- Two of these slope up from the front feet of a child's folding deck chair to its head end; 4,000 a year.
- Datum: main pivot axis, x upward along the centre line. The lower end meets the floor at x = -248, at 36 to 65°.
- At x = 0 an M6 bolt passes through, with 30 mm spacer washers on both faces.
- At x = 289 a prop hinges on the outer face by an M6 bolt, pressing with up to 560 N. Its washer (18 × 1.6 mm), 6 mm nut and 2.3 mm of bolt end lie on the inner side. Another rail sweeps past 1.5 mm from that face.
- Cross dowels, 21.9 mm, at x = -221, 496.5 and 525 enter from inside and stop 5 mm short of the outer face.
- The prop's cross dowel swings round the upper end, clearing anything below x = 570.
- Bending: 32 N·m at either pivot.
- Left outdoors in summer.

Nothing may stand proud of the inner face, so the hinge hardware is sunk. Washer, nut and bolt end add up to 9.9 mm, and the recess at x = 289 is 10 mm deep and 19 mm across. In a 22 mm slat that leaves 12 mm of wood for the bolt: 560 N / (12 × 6 mm) = 7.8 MPa, which pine bears.

The slat is 48 mm wide, so 32 N·m gives only about 4 MPa at the pivots. It is 800 mm long and ends at x = 552, clear of the swinging dowel.

The three sockets are 22 mm across and 17 mm deep, with 5 mm of wood behind them. All cuts are on the centre line and open to the inner face or run through, so the same piece serves left and right and the router needs one set-up. The long edges are eased to 2 mm.

The part in OpenSCAD (millimetres):

```openscad
// Back rail.

$fn = 96;

WIDTH = 48;
THICK = 22;  // rails, prop legs and posts
EDGE_R = 2;
END_R = 120;  // convex ends
BACK_SPAN = [-248, 552];
SOCKET_D = 22;
SOCKET_DEPTH = 17;
DOWEL_INSET = 27;
PAIR_PITCH = 28.5;  // the gap takes the sling's hem, and is too narrow for a child's finger
BACK_SOCKETS = [
    BACK_SPAN[0] + DOWEL_INSET,
    BACK_SPAN[1] - DOWEL_INSET - PAIR_PITCH,
    BACK_SPAN[1] - DOWEL_INSET
];
PROP_PIVOT = 289;  // up the back rail
BOLT_HOLE = 6.2;
RECESS_D = 19;
PROP_NUT_RECESS = 10;
eps = 0.01;

// A slat's section: across y and z, with rounded edges.
module section() {
    translate([-WIDTH / 2, 0])
        offset(r = EDGE_R)
            offset(delta = -EDGE_R)
                square([WIDTH, THICK]);
}

// The convex ends, wider than the slat.
module ends(span) {
    hull()
        for (x = [span[0] + END_R, span[1] - END_R])
            translate([x, 0])
                circle(r = END_R, $fn = 720);
}

// Its outer face lies on z = 0.
module slat(span) {
    intersection() {
        translate([span[0] - eps, 0, 0])
            rotate([90, 0, 90])
                linear_extrude(span[1] - span[0] + 2 * eps)
                    section();
        translate([0, 0, -eps])
            linear_extrude(THICK + 2 * eps)
                ends(span);
    }
}

// A hole down from the inner face.
module hole(x, d, depth) {
    translate([x, 0, THICK - depth])
        cylinder(d = d, h = depth + eps);
}

module rail() {
    difference() {
        slat(BACK_SPAN);
        for (x = BACK_SOCKETS)
            hole(x, SOCKET_D, SOCKET_DEPTH);
        for (x = [0, PROP_PIVOT])
            hole(x, BOLT_HOLE, THICK + eps);
        hole(PROP_PIVOT, RECESS_D, PROP_NUT_RECESS);
    }
}

rail();
```
